A 2 t chain hoist hangs by this pin. Two plates, each 6 mm thick with inner faces 41 mm either side of the middle, sit on it by 25 mm holes. Between them a hook block, 36 mm wide and centred, turns on it by a 25 mm bore, with a loose spacer tube on each side. Load and hoist together pull with 20.6 kN, and the pin must bear four times that before breaking. The body swings on it by some 20° whenever a load comes on or off.

It goes in from one side. On the other, outside the plate, follow a 3 mm washer, 40 mm across with a 14.5 mm bore, an M14 × 2 castle nut 11 mm high, slotted over its last 3.5 mm, and a 3.2 mm split pin. Outdoor damp is possible. We need 3,000 a year.

Bending decides, not shear. Each plate pushes with 10.3 kN at 44 mm from the middle, and each half of the block answers at 9 mm: 10.3 kN × 35 mm = 361 Nm. On a shank of 24.85 mm that is 240 MPa. Four times as much is 960 MPa at the surface, so plain steel won't do. I take 42CrMo4 bar, bought quenched and tempered, and turn it; breaking is to be tested.

The shank has 0.15 mm of play, so it slides in by hand and the block can swing. A head of 35 × 7 mm stops it at the first plate. The shank ends 0.3 mm short of the far plate's outer face. The nut therefore pulls the washer against the plate, not against the pin's shoulder.

The thread carries no part of the load, so M14 with a rounded relief of 11 mm is enough. The cross hole lies 13 mm outside the plate, where the nut's slots come. Zinc plating keeps the pin removable.

The part in build123d (millimetres):

```python
"""Suspension pin."""

from math import copysign, hypot, radians, tan
from build123d import *

THREADS = {3: (0.5, 2.5), 4: (0.7, 3.3), 5: (0.8, 4.2), 6: (1, 5), 8: (1.25, 6.8), 10: (1.5, 8.5), 14: (2, 12), 16: (1.5, 14.5), 24: (2, 22)}  # pitch, tap drill
PLATE_IN, PLATE_T = 41, 6
PLATE_OUT = PLATE_IN + PLATE_T
PIN_D, PIN_HEAD_D, PIN_HEAD_T, PIN_THREAD, PIN_END, SPLIT_PIN_AT, SPLIT_PIN_D = 25, 35, 7, 14, 70, 60, 3.2
CUT = Mode.SUBTRACT
UPWARD = Plane.ZX
ORIGIN = ((0, 0),)


def outline(points):
    """A polygon; a third number rounds that corner."""
    if sum(a[0] * b[1] - a[1] * b[0] for a, b in zip(points, [*points[1:], points[0]])) < 0:
        points = points[::-1]
    face = Face(Wire.make_polygon([p[:2] for p in points]))
    for x, y, radius in (p for p in points if len(p) == 3):
        face = face.fillet_2d(radius, [min(face.vertices(), key=lambda v: hypot(v.X - x, v.Y - y))])
    return Sketch([face])


def pad(sketch, start, end, mode=Mode.ADD, plane=Plane.XY):
    extrude(plane.offset(start) * sketch, end - start, dir=plane.z_dir, mode=mode)


def boss(d, start, end, places=ORIGIN, plane=Plane.XY, mode=Mode.ADD):
    with BuildSketch() as sketch:
        with Locations(*places):
            Circle(d / 2)
    pad(sketch.sketch, start, end, mode, plane)


def hole(d, start, end, places=ORIGIN, plane=Plane.XY):
    boss(d, start, end, places, plane, CUT)


def turned(profile, mode=Mode.ADD):
    """Revolves (radius, z) points about z."""
    revolve(Plane.XZ * outline(profile), Axis.Z, mode=mode)


def shaft_profile(start, steps, lead=0.5):
    """The (radius, z) outline of (diameter, up to z) steps; both ends are chamfered, and low steps are coned."""
    (first, _), (last, end) = steps[0], steps[-1]
    points = [(first / 2 - lead, start), (first / 2, start + lead)]
    for (d, z), (onward, _) in zip(steps, steps[1:]):
        cone = copysign(1.5, onward - d) if abs(onward - d) < 1.7 else 0
        points += [(d / 2, z + min(cone, 0)), (onward / 2, z + max(cone, 0))]
    return [*points, (last / 2, end - lead), (last / 2 - lead, end)]


def solid_of(profile, mode=Mode.ADD):
    """Revolves an outline, closed along the axis."""
    turned([(0, profile[0][1]), *profile, (0, profile[-1][1])], mode)


def threaded_end(d, shoulder, end, relief_d, relief_l):
    """The outline of a thread with its chamfer, from the rounded DIN 76 relief at a shoulder."""
    depth = (d - relief_d) / 2
    return [(relief_d / 2, shoulder, THREADS[d][0] / 2), (relief_d / 2, shoulder + relief_l - depth / tan(radians(30))), (d / 2, shoulder + relief_l),
            (d / 2, end - depth), (relief_d / 2, end)]


def pin_profile():
    shoulder = PLATE_OUT - 0.3
    return [*shaft_profile(-PLATE_OUT - PIN_HEAD_T, [(PIN_HEAD_D, -PLATE_OUT), (PIN_D - 0.15, shoulder)], 1),
            *threaded_end(PIN_THREAD, shoulder, PIN_END, 11, 5)]


with BuildPart() as part:
    solid_of(pin_profile())
    hole(SPLIT_PIN_D, -9, 9, [(SPLIT_PIN_AT, 0)], UPWARD)

result = part.part
```
